- Rigid neck between an end fitting and the bellows of a vacuum tube; two per tube, 1,200 a year.
- Datum: the end inside the fitting. There it meets a 304L land bored 61.5 and 1.5 thick, and must finish flush with its front. Behind the land is a 63.8 counterbore.
- At 41 mm from the datum lies the end of a 316L bellows: a flat lip 0.17 thick, 60 outside and 58 inside, square to the axis. It must be centred.
- Both joints must be vacuum tight, and their gaps must open to air. Tools reach them from inside, through the fitting.
- A loose ring with a 67.5 bore slides over the outside.
- Spanners work beside it, so it must shield the bellows' end.
- Carries up to 560 N along its axis, from pressure and the squeezed bellows together, and about 3 N m of bending; 1e-9 mbar inside, baked at 250 °C.

Standard 63.5 tube in 304L drops into the 63.8 counterbore and leaves 2 mm all round under the loose ring. I start from a 3.2 wall, because its 57.1 bore leaves metal for a rib inside.

At the fitting, the first 1.5 mm is turned to 61.45. The step stops against the land, which brings the end flush. Boring to 59.7 leaves a spigot wall of about 0.9, thin enough to fuse with the land without filler.

At the other end, a nest 60.1 across and 1 deep centres the lip. Under it stands a rib 1 thick, bored to 58 like the lip, so that the two edges lie together in view of a laser from inside. The cuff is 42 long, so its rim reaches 0.8 mm past the lip and covers it.

The ends are turned and bored in a collet, with spigot, bore and rib in one chucking. The 560 N puts under 4 MPa on the spigot.

The part in build123d (millimetres):

```python
"""Cuff."""

from math import isclose
from build123d import *

LENGTH = 250
EDGE_BREAK = 0.2
MOUTH_DEPTH = 5.5
LAND_D = 61.5
LAND_T = 1.5
LAND_PLAY = 0.05  # close enough to fuse without filler
BELLOWS_OD = 60
FOLDED_L = 155  # between the cuffs
LIP_ID = 58
NEST_DEPTH = 1
FOLDS_AT = (LENGTH - FOLDED_L) / 2
CUFF_OD = 63.5
CUFF_ID = 59.7
CUFF_L = FOLDS_AT - MOUTH_DEPTH
NEST_PLAY = 0.1
NEST_D = BELLOWS_OD + NEST_PLAY
RIB_T = 1
RIB_AT = CUFF_L - NEST_DEPTH - RIB_T
CUFF_CHAMFER = 0.5
SPIGOT_D = LAND_D - LAND_PLAY


def round_edges(piece, *places):
    """The circular edges at each (diameter, depth under the face)."""
    return [edge for edge in piece.edges().filter_by(GeomType.CIRCLE) for d, depth in places
            if isclose(edge.radius, d / 2) and isclose(edge.arc_center.Z, -depth)]


with BuildPart() as cuff:
    with BuildSketch():
        Circle(SPIGOT_D / 2)
    extrude(amount=-LAND_T)
    with BuildSketch(Plane.XY.offset(-LAND_T)):
        Circle(CUFF_OD / 2)
    extrude(amount=LAND_T - CUFF_L)
    CounterBoreHole(LIP_ID / 2, CUFF_ID / 2, RIB_AT)
    with BuildSketch(Plane.XY.offset(-CUFF_L)):
        Circle(NEST_D / 2)
    extrude(amount=NEST_DEPTH, mode=Mode.SUBTRACT)
    chamfer(round_edges(cuff, (CUFF_OD, CUFF_L)), CUFF_CHAMFER)
    chamfer(round_edges(cuff, (CUFF_ID, 0), (CUFF_OD, LAND_T), (LIP_ID, RIB_AT), (NEST_D, CUFF_L)),
            EDGE_BREAK)  # the weld edges stay square

result = cuff.part
```
